Four inflatable strips resist the closing of a glove's fingers. Each pushes its root toward the wrist, and this part, inside the palm's cloth, must hold all four roots.

- Datum: the hand's frame, X toward the fingers, Y toward the little finger, Z out of the palm. The last pockets stand at (78.7, −62.5, 13.1), (82.4, −38.3, 12.4), (85.3, −17.8, 12.6) and (77.2, 4.7, 16.0) mm.
- From there the strips point to the wrist, turned 44°, 42°, 34° and 23° toward the little finger.
- Each root pushes with 17.6 N. A 0.5 mm cord round the back of the root's support returns half of it as two pulls of 4.4 N; the other half comes back through the soft back half.
- Each strip ends in a sewing margin 4.3 to 6.1 mm behind its last pocket, with an air stub's 2 mm collar in the middle.
- A soft back half joins at the thumb edge; the little-finger edge stays open to let the hand in. A strap from the back half then draws it tight, through a buckle that is sewn to this part at about X 54, Y −18.
- It must bend with the palm and not shift in its own plane.
- 20 a year.

Webbing would bend with the palm, but would also crumple under the push. A 1 mm nylon plate bends across its thickness and is stiff in its plane. It follows the palm and the roots of four fingers, a shape that differs everywhere, so at 20 a year I print it in nylon powder.

Under each root a seat rises through the cloth, 7.6 mm long and 10.4 mm wide. It reaches from 1.5 mm ahead of the last pocket to 6.1 mm behind it, so the strip's end margin rests on it over its full depth. Its back edge takes the cord, so half of the push is met in the same block. Four 1 mm needle holes stand in the margin, two on each side of a notch for the stub's collar; they share the 17.6 N at 4.4 N each.

Holes of 1.5 mm along the plate and at the thumb edge take the stitches to the cloth, to the strap's buckle and to the back half. Eight vents of 5.5 mm open the middle.

The part in FreeCAD (millimetres):

```python
"""Palm band front."""

import math
import FreeCAD as App
import Part
from FreeCAD import Vector

X, Y, Z = Vector(1, 0, 0), Vector(0, 1, 0), Vector(0, 0, 1)


def frame(origin, lean, pitch, roll):
    """X runs toward the fingertips, Z out of the palm side, Y toward the little finger."""
    upright = App.Rotation(Z, -X, -Y, "ZXY")
    return App.Placement(Vector(*origin), App.Rotation(Y, -lean) * App.Rotation(X, pitch) * upright * App.Rotation(X, -roll))


HAND = frame((0, 12, 20), 15, -8, 20)
DIGIT = {  # at the seam above the web, on the palm side
    "index": frame((40.5, -18, 141), 1, 3, 32),
    "middle": frame((19, -9, 143.5), 8, 3, 23),
    "ring": frame((-5.5, 2, 136), 17, 3, 12),
    "little": frame((-31, 8, 117), 31, 3, 2),
}
FINGERS = ("index", "middle", "ring", "little")
KNIT = 0.4
WEBBING = 1
LAY = 0.05  # between layers that are sewn or bonded
FLAT = (5, 2.1)  # flat on the palm side, round on the back
PALM_ROWS = [(-36, -16, 45, -21, 21, 2.3, 0), (-12, -26, 39, -21, 21, 2.4, 0), (8, -44, 34, -20, 22, (3, 2.6), 0), (30, -64, 29, -18, 21, (3.6, 3), 0),
             (50, -77, 22, -17, 17, (3.8, 3.2), 0), (68, -85, 14, -16, 13, (3.8, 3.2), 0), (101, -87, 0, -14, 9, 3, 0)]
PALM_END = (16, "dome")
KNUCKLE_ROWS = {
    "index": [(-42, -6, 27, -19, -9, 2.5, -14), (-31, -15, 28, -28, -1, (4, 2.3), -13), (-25, -17, 25, -29, 0, FLAT, -13), (-12, -16, 18, -26, 0, FLAT, -12), (0, -12, 10, -22, 0, FLAT, -11)],
    "middle": [(-47, 14, 35, -20, -8, 2.5, -14), (-36, 6, 34, -27, -1, (2.8, 2.3), -13), (-30, 2, 31, -28, 0, (3.2, 2.1), -13), (-13, -9, 18, -26, 0, FLAT, -12), (0, -12, 10, -22, 0, FLAT, -11)],
    "ring": [(-41, 14, 35, -21, -9, 2.5, -14), (-30, 5, 33, -27, -1, (2.8, 2.3), -13), (-24, 0, 28, -28, 0, (3.2, 2.1), -13), (-11, -10, 16, -25, 0, FLAT, -12), (0, -12, 10, -22, 0, FLAT, -11)],
    "little": [(-38, 7, 21, -22, -11, 2.5, -15), (-27, -1, 22, -27, -1, (4, 2.3), -13), (-21, -5, 19, -27, 0, FLAT, -13), (-10, -11, 12, -24, 0, FLAT, -11), (0, -11, 10, -20, 0, FLAT, -10)],
}
# x, y, inside the shell: it passes between the rooms of thumb and knuckles, and is open at the little-finger edge
PALM_BAND = ((50, 12), (50, -36), (56, -41), (61, -49), (62, -60), (58, -71), (54, -76), (54, -90), (62, -90), (63, -79), (76, -71), (86, -61), (78, -50), (90, -35), (82, -25),
             (93, -15), (81, -5), (84, 13.5), (72, 14))
ROOT_SEAT, SEAT_HOLES = (-1.5, 6.1, 10.4), (-4, -2.2, 2.2, 4)  # under a strip's root: from, to behind its last rib, width; across it
BAND_HOLES = [*((52.5, y) for y in range(-32, 9, 8)), (58, -38), (63.5, -48), (64.5, -58), (62, -68), (68, 3), *((74.5, y) for y in (-48, -26, -8))]
BAND_SEAM_HOLES = [(x, 2.5) for x in (56.5, 59.5)]  # x, z, where its halves meet
BAND_VENTS, VENT_D, NEEDLE_HOLE = [(x, y) for x in (60, 68) for y in range(-30, 0, 8)], 5.5, 1
RIB_PITCH = 6
END_RIB_THICK = 5.6
STRIP = {"index": (11, 30, 27), "middle": (12, 30, 31), "ring": (11, 30, 32.5), "little": (9, 23.5, 36)}  # ribs, first rib, turn toward the palm
TURN_FROM = -1
TURN_RADIUS = 14
WELD, SEWING_MARGIN = 1.5, 1.8  # round an air chamber; outside the weld
STRIP_END = END_RIB_THICK / 2 + WELD
STUB_COLLAR = 2
SEWING_D = 1.5


def spline(points, start, end):
    """A cubic curve through points, at parameters 0, 1, 2 and so on, with the given derivatives at its ends."""
    last = len(points) - 1
    slopes = [start, *((b - a) * 0.5 for a, b in zip(points, points[2:])), end]
    for _ in range(25):  # until the curvature is continuous
        for k in range(1, last):
            slopes[k] = ((points[k + 1] - points[k - 1]) * 3 - slopes[k - 1] - slopes[k + 1]) * 0.25
    after = [p + s * (1 / 3) for p, s in zip(points, slopes)]
    before = [p - s * (1 / 3) for p, s in zip(points, slopes)]
    poles = [points[0], after[0], *(after[k] * 2 - before[k + 1] for k in range(1, last)), before[last], points[last]]
    curve = Part.BSplineCurve()
    curve.buildFromPolesMultsKnots(poles, [4] + [1] * (last - 1) + [4], [float(k) for k in range(last + 1)], False, 3)
    return curve.toShape()


def section(x, y0, y1, z0, z1, n, mid, slope, side):
    """The outline across X at x: y0 to y1 wide at height mid, z0 to z1 high. n: 2 an ellipse, 6 nearly square."""
    y, half, edges = (y0 + y1) / 2, (y1 - y0) / 2, []
    for high, power in zip((z1 - mid, z0 - mid), n):
        lean = min(slope * abs(high), 0.6 * half)
        turns = [k * math.pi / 200 for k in range(201)]
        rise = [abs(math.sin(t)) ** (2 / power) if 0 < k < 200 else 0 for k, t in enumerate(turns)]
        fine = [Vector(x, y + (half - lean * r) * math.copysign(abs(math.cos(t)) ** (2 / power), math.cos(t)), mid + high * r) for t, r in zip(turns, rise)]
        run = [0]
        for a, b in zip(fine, fine[1:]):
            run.append(run[-1] + (b - a).Length)
        points = [fine[0]]
        for k in range(1, 12):
            s = run[-1] * k / 12
            i = max(j for j in range(200) if run[j] <= s)
            points.append(fine[i] + (fine[i + 1] - fine[i]) * ((s - run[i]) / (run[i + 1] - run[i])))
        points.append(fine[-1])
        ways = [Vector(0, -lean, way * high).normalize() * (run[-1] / 12) for way in (1, -1)]
        edges.append(spline(points, *ways))
    return Part.Wire([edges[0], Part.makeLine(Vector(x, y0, mid), Vector(x, y1, mid))] if side else edges)


def domed(row, depth):
    """Rows that close an end over depth."""
    x, y0, y1, z0, z1, n, mid = row
    y = (y0 + y1) / 2
    return [(x - depth * (1 - math.sqrt(1 - f * f)), y + (y0 - y) * f, y + (y1 - y) * f, mid + (z0 - mid) * f, mid + (z1 - mid) * f, n, mid)
            for f in (1, 0.99, 0.97, 0.93, 0.87, 0.8, 0.7, 0.6, 0.5, 0.4, 0.3, 0.2, 0.12)]


def even(rows, count):
    """Rows at even steps, on curves that pass through the given ones and never overshoot them."""
    flat = [(*r[:5], *(r[5] if isinstance(r[5], tuple) else (r[5], r[5])), r[6]) for r in rows]
    steps = [math.hypot(b[0] - a[0], max(abs(v - u) for u, v in zip(a[1:5], b[1:5]))) for a, b in zip(flat, flat[1:])]
    rates = [[(v - u) / h for u, v in zip(a, b)] for a, b, h in zip(flat, flat[1:], steps)]
    slopes = [rates[0], *([2 * p * q / (p + q) if p * q > 0 else 0 for p, q in zip(a, b)] for a, b in zip(rates, rates[1:])), rates[-1]]
    out = []
    for i in range(count):
        s, k = i * sum(steps) / (count - 1), 0
        while k < len(steps) - 1 and s > steps[k]:
            s, k = s - steps[k], k + 1
        t, h = s / steps[k], steps[k]
        r = [(1 + 2 * t) * (1 - t) ** 2 * a + t * (1 - t) ** 2 * h * p + t * t * (3 - 2 * t) * b + t * t * (t - 1) * h * q for a, b, p, q in zip(flat[k], flat[k + 1], slopes[k], slopes[k + 1])]
        out.append((*r[:5], (r[5], r[6]), r[7]))
    return out


def body(rows, depth=0.0, side=0, end=None, past=0.0):
    """A solid along X through rows, depth under their surface (over it, if negative). side: 1 the palm half.
    end: (length, "dome") closes it. past: it runs so far beyond its open ends and its side seam, to hollow another."""
    near = [(rows[max(k - 1, 0)], rows[min(k + 1, len(rows) - 1)]) for k in range(len(rows))]
    rows = [(r[0], *(r[i] + depth * math.hypot(1, (b[i] - a[i]) / (b[0] - a[0])) * (1 if i % 2 else -1) for i in range(1, 5)), *r[5:]) for r, (a, b) in zip(rows, near)]
    if end:
        rows = rows[:-1] + domed((rows[-1][0] - depth, *rows[-1][1:]), end[0] - depth)
    rows = even(rows, 24 if end else 11)
    beyond = lambda a, b: (*(u + (u - v) * past / abs(a[0] - b[0]) for u, v in zip(a[:5], b[:5])), *a[5:])
    rows[0] = beyond(rows[0], rows[1])
    if not end:
        rows[-1] = beyond(rows[-1], rows[-2])
    return Part.makeLoft([section(*r[:6], r[6] - side * past, 0.03, side) for r in rows], True, False, False, 8)


def layer(rows, side, under=0.0, thick=KNIT, end=None):
    """A skin of that thickness, its outside so far under the surface of rows; only the palm half of it, if side is 1."""
    return body(rows, under, side, end).cut(body(rows, under + thick, side, end, 0.2))


def main(part):
    """The piece without its offcuts."""
    return max(part.Solids, key=lambda s: s.Volume)


def without(part, rooms):
    for room in rooms:
        part = part.cut(room)
    return main(part)


def seen_from(here, there, shape):
    """A shape of the frame there, in the frame here."""
    return shape.transformed((here.inverse() * there).toMatrix())


def palm_body(depth=0.0):
    return body(PALM_ROWS, depth, end=PALM_END)


def knuckle_body(digit, depth=0.0):
    return body(KNUCKLE_ROWS[digit], depth, past=0.3)


def rounded(points, radius):
    """The face within points, its corners rounded."""
    points = [Vector(x, y, 0) for x, y in points]
    arcs = []
    for k, corner in enumerate(points):
        u = (points[k - 1] - corner).normalize()
        v = (points[(k + 1) % len(points)] - corner).normalize()
        half = u.getAngle(v) / 2
        reach = radius / math.tan(half)
        middle = corner + (u + v).normalize() * (radius / math.sin(half) - radius)
        arcs.append((corner + u * reach, middle, corner + v * reach))
    edges = []
    for k, arc in enumerate(arcs):
        edges.append(Part.makeLine(arcs[k - 1][2], arc[0]))
        edges.append(Part.Arc(*arc).toShape())
    return Part.Face(Part.Wire(edges))


def root_place(digit):
    """Under a strip's last rib, X toward the wrist."""
    return on_strip(digit, rib_runs(digit)[-1]) * App.Placement(Vector(), App.Rotation(Z, 180))


def root_seat(digit):
    """It rises from the palm band through the shell, to the strip's backing."""
    near, far, wide = ROOT_SEAT
    outline = rounded([(near, -wide / 2), (far, -wide / 2), (far, wide / 2), (near, wide / 2)], 1)
    return outline.extrude(Vector(0, 0, -4)).transformed(root_place(digit).toMatrix())


def within_band(cloth):
    band = rounded(PALM_BAND, 3)
    band.translate(Vector(0, 0, -1))
    return band.extrude(Vector(0, 0, 30)).common(cloth)


def make_palm_band_front():
    """A nylon plate, which bends with the palm and is stiff in its own plane. Each strip's root is bonded and sewn on a seat of it"""
    under, inside = KNIT + LAY, KNIT + LAY + WEBBING - 0.1
    rooms = {d: seen_from(HAND, DIGIT[d], knuckle_body(d, inside)) for d in FINGERS}
    rooms["palm"] = palm_body(inside)
    skins = {d: seen_from(HAND, DIGIT[d], layer(KNUCKLE_ROWS[d], 0, under, WEBBING)) for d in FINGERS}
    skins["palm"] = layer(PALM_ROWS, 1, under, WEBBING, PALM_END)
    plates = [without(within_band(skin), [room for other, room in rooms.items() if other != name]) for name, skin in skins.items()]
    palm_room = palm_body(inside - 0.2)
    seats = [seen_from(HAND, DIGIT[d], root_seat(d).cut(knuckle_body(d, inside - 0.2))).cut(palm_room) for d in FINGERS]
    roots = [HAND.inverse() * DIGIT[d] * root_place(d) * App.Placement(Vector(STRIP_END, 0, 0), App.Rotation()) for d in FINGERS]

    band = plates[-1]
    for part in (*plates[-2::-1], *seats):
        band = band.fuse(part)
    band = band.removeSplitter()

    holes = [Part.makeCylinder(d / 2, 30, Vector(x, y, 0)) for places, d in ((BAND_HOLES, SEWING_D), (BAND_VENTS, VENT_D)) for x, y in places]
    band = band.cut(holes)
    band = band.cut([Part.makeCylinder(SEWING_D / 2, 90, Vector(x, 0, z), Vector(0, -1, 0)) for x, z in BAND_SEAM_HOLES])

    slot = Part.makeBox(SEWING_MARGIN + 0.1, STUB_COLLAR, 0.6, Vector(0, -STUB_COLLAR / 2, -0.3))
    band = band.cut([slot.transformed(root.toMatrix()) for root in roots])
    needles = [Part.makeCylinder(NEEDLE_HOLE / 2, 12, Vector(NEEDLE_HOLE / 2 + 0.2, y, -6)) for y in SEAT_HOLES]
    band = band.cut([needle.transformed(root.toMatrix()) for root in roots for needle in needles])
    return main(band)


def on_strip(digit, s):
    """The place on a strip's centre line at run s; the line turns toward the palm below the web."""
    run = max(TURN_FROM - s, 0)
    turn = min(run / TURN_RADIUS, math.radians(STRIP[digit][2]))
    rest = run - turn * TURN_RADIUS
    x = max(s, TURN_FROM) - TURN_RADIUS * math.sin(turn) - rest * math.cos(turn)
    y = TURN_RADIUS * (1 - math.cos(turn)) + rest * math.sin(turn)
    return App.Placement(Vector(x, y, 0), App.Rotation(Z, -math.degrees(turn)))


def rib_runs(digit):
    count, first, _ = STRIP[digit]
    return [first - k * RIB_PITCH for k in range(count)]


result = make_palm_band_front()
Part.show(result)
```
